At each end of a slider's table a still steel band, 16 x 0.1, has to be lifted off the body and into a passage under the load face. Please design the piece it slides up on. Take lengths outward from the table's end face and heights from the bed.

The piece stands on a step of the table, 10 wide and 4.5 long, at height 32. Up to height 33 it travels in a slot 11 wide. The passage's floor is at 36. The band's underside should crest at 36.6, 4.2 inside the end face, and must not be bent tighter than 32 mm radius.

A holder is screwed on afterwards. It has a pocket against the table, 20.4 wide and 1.7 long, from height 33.5 to 34.9, that can keep this piece in place. The band pulls with about 8 N. 20,000 a year.

The top is part of a 32 mm cylinder with its crest 4.2 inside the table, so the band lies on it at its permitted radius. At the table's face the top stands at 36.3, above the passage's floor at 36. The band therefore rides on this piece and not on the edge of the metal.

Steel slides on it all day under a light load, which suits acetal. At this size and number it is injection moulded, parted at the face that lies against the table. The column is drafted 0.6 degrees away from it. The wings are straight: they are only 1.5 deep, and acetal shrinks clear of the mould's walls.

The column is 9.8 wide and 4.5 long, to match the step, and clears the slot by 0.6 each side. Two wings, 20 across, 1.5 long and 1.2 high, reach into the holder's pocket with 0.2 to spare. They stop the piece from lifting or sliding off, so it needs no screw.

The part in CadQuery (millimetres):

```python
"""Band guide."""

from math import cos, radians, sin
import cadquery as cq

BODY_H = 33
TABLE_L = 40
TABLE_Z = 40
TABLE_UNDER = 33.5
FOOT_L = 49
NECK_TOP = 32
BAND_T = 0.1
BAND_LIFT, BAND_R, BAND_ANGLE = 3.6, 32, 19  # an elastic wave of 300 MPa that travels with the table
BAND_SLANT = (BAND_LIFT - (2 * BAND_R + BAND_T) * (1 - cos(radians(BAND_ANGLE)))) / sin(radians(BAND_ANGLE))
BAND_SPAN = (2 * BAND_R + BAND_T) * sin(radians(BAND_ANGLE)) + BAND_SLANT * cos(radians(BAND_ANGLE))
TROUGH_X = 37  # from the table's middle to where the band lies down
CREST_X = TROUGH_X - BAND_SPAN
GUIDE_L, GUIDE_W = (FOOT_L - TABLE_L) / 2, 9.8
WING_L = 1.5
WING_W = 20
WING_H = 1.2

crest = (
    cq.Workplane("XZ")
    .center(CREST_X - TABLE_L / 2, BODY_H + BAND_LIFT - BAND_R)
    .circle(BAND_R)
    .extrude(GUIDE_W, both=True)
)
wings = cq.Workplane("XY", origin=(0, 0, TABLE_UNDER)).box(
    WING_L, WING_W, WING_H, centered=(False, True, False)
)

guide = (
    cq.Workplane("YZ")
    .center(0, (NECK_TOP + TABLE_Z) / 2)
    .rect(GUIDE_W, TABLE_Z - NECK_TOP)
    .extrude(GUIDE_L, taper=0.6)
    .intersect(crest)
    .union(wings)
)

result = guide
```
